- Swings in front of 25 wafer frames to keep them in their cassette; 500 a year.
- Datum: its upright pivot axis; heights from the cassette's foot.
- Top pivot: a 4 mm bush from 176.8 to 182.8 mm, with a spring below that bears at 175.6 mm.
- Bottom pivot: a 4 mm shoulder hanging from a face at 6.1 mm, with a screw head at 2.6 mm.
- Frames: round edges of 148 mm radius, centred 183.3 mm from the axis, between 12.5 and 166 mm high. Locked, the rod stands 5° past the line to that centre.
- Latch: at each end of the swing, a seat from 4.5 to 6.1 mm high, 7.9 mm wide at the pivot and 4.2 mm farther out. Pressing down must free it.
- Open, it lies in an upright round groove, 4.9 mm wide and 32.4 mm behind the axis, whose floor is 4.3 mm to the outer side of the axis.
- Load: 160 N from the frames toward the cassette's mouth. Their round edges meet the locked rod 50° off that line, so it takes 160 / cos 50° = 250 N toward the axis.

One piece of wire can be pivot, arms and barrier at once. I bend 3.9 mm wire into a shallow C with three 6 mm bends in one plane. It runs free in the 4 mm bush.

Arms of 33 mm put the upright leg 0.5 mm off the frames' edges when locked, and 0.36 mm off as it passes the centre line.

Spread over the frames, 250 N bends the leg with 125 × (93 − 38) = 6,900 N·mm. Over 5.8 mm³ that is 1,190 MPa, so it has to be hard-drawn 301 spring wire with a tensile strength of at least 1,400 MPa. The leg then holds the frames, but may keep a slight bow after such a load.

The lower end is annealed, pressed flat to 1.56 mm and drilled 4.1 mm. On the 3.5 mm shoulder, this eye has 1.9 mm of travel, enough to leave a seat 1.6 mm deep. At 7.6 mm wide, it fits the seat with 0.15 mm on each side. The upper end is chamfered to enter the bush.

CAD program (FreeCAD, mm):

```python
"""Lock rod. The pivot is the z axis."""

import math

import FreeCAD as App
import Part
from FreeCAD import Vector

SLOTS, PITCH, FIRST_SLOT = 25, 6.34, 12.5
SLOT_W = 4.84
SLOT_Z = [FIRST_SLOT + SLOT_W / 2 + i * PITCH for i in range(SLOTS)]
SHELF = 0.8  # metal in the cassette between the top frame's slot and the hole for the spring
WIRE, WIRE_TIP, ARM = 3.9, 0.3, 33  # the wire is 0.1 under its bush
BEND_R, ARM_TOP = 6, 190
EYE_T, EYE_W, EYE_HOLE, EYE_TAIL, EYE_FLAT = 0.4 * WIRE, 1.96 * WIRE, 4.1, 3.5, 4
EYE_NECK = EYE_FLAT + 1.2 * WIRE
KEY_Z = 6.1
ARM_BOTTOM = KEY_Z - WIRE / 2
SPRING_L = 5.3
SPRING_Z = SLOT_Z[-1] + SLOT_W / 2 + SHELF
END_TOP = SPRING_Z + SPRING_L

points = [
    Vector(0, 0, END_TOP),
    Vector(0, 0, ARM_TOP),
    Vector(ARM, 0, ARM_TOP),
    Vector(ARM, 0, ARM_BOTTOM),
    Vector(EYE_NECK, 0, ARM_BOTTOM),
]
edges = []
start = points[0]
for before, corner, after in zip(points, points[1:], points[2:]):
    u = (before - corner).normalize()
    v = (after - corner).normalize()
    bend_start = corner + u * BEND_R
    bend_mid = corner + (u + v) * (BEND_R * (1 - math.sqrt(0.5)))
    bend_end = corner + v * BEND_R
    edges.append(Part.LineSegment(start, bend_start).toShape())
    edges.append(Part.Arc(bend_start, bend_mid, bend_end).toShape())
    start = bend_end
edges.append(Part.LineSegment(start, points[-1]).toShape())
path = Part.Wire(edges)

profile = Part.Wire(Part.makeCircle(WIRE / 2, points[0]))
rod = path.makePipeShell([profile], True, False)
tip = [e for e in rod.Edges if abs(e.CenterOfMass.z - END_TOP) < 0.01]
rod = rod.makeChamfer(WIRE_TIP, tip)

# the neck goes from the round wire to the flat eye
to_yz = App.Rotation(Vector(1, 1, 1), 120)  # x to y, y to z, z to x
neck = Part.Wire(Part.makeCircle(WIRE / 2))
neck.Placement = App.Placement(Vector(EYE_NECK, 0, ARM_BOTTOM), to_yz)
flat = Part.makePlane(EYE_W, EYE_T, Vector(-EYE_W / 2, -EYE_T / 2, 0))
flat = flat.transformed(App.Placement(Vector(EYE_FLAT, 0, KEY_Z - EYE_T / 2), to_yz).toMatrix())
loft = Part.makeLoft([neck, flat.OuterWire], True, False)

eye = Part.makeBox(EYE_FLAT + EYE_TAIL, EYE_W, EYE_T, Vector(-EYE_TAIL, -EYE_W / 2, KEY_Z - EYE_T))
rod = rod.fuse(loft).fuse(eye).removeSplitter()
rod = rod.cut(Part.makeCylinder(EYE_HOLE / 2, KEY_Z))

result = rod
Part.show(result)
```
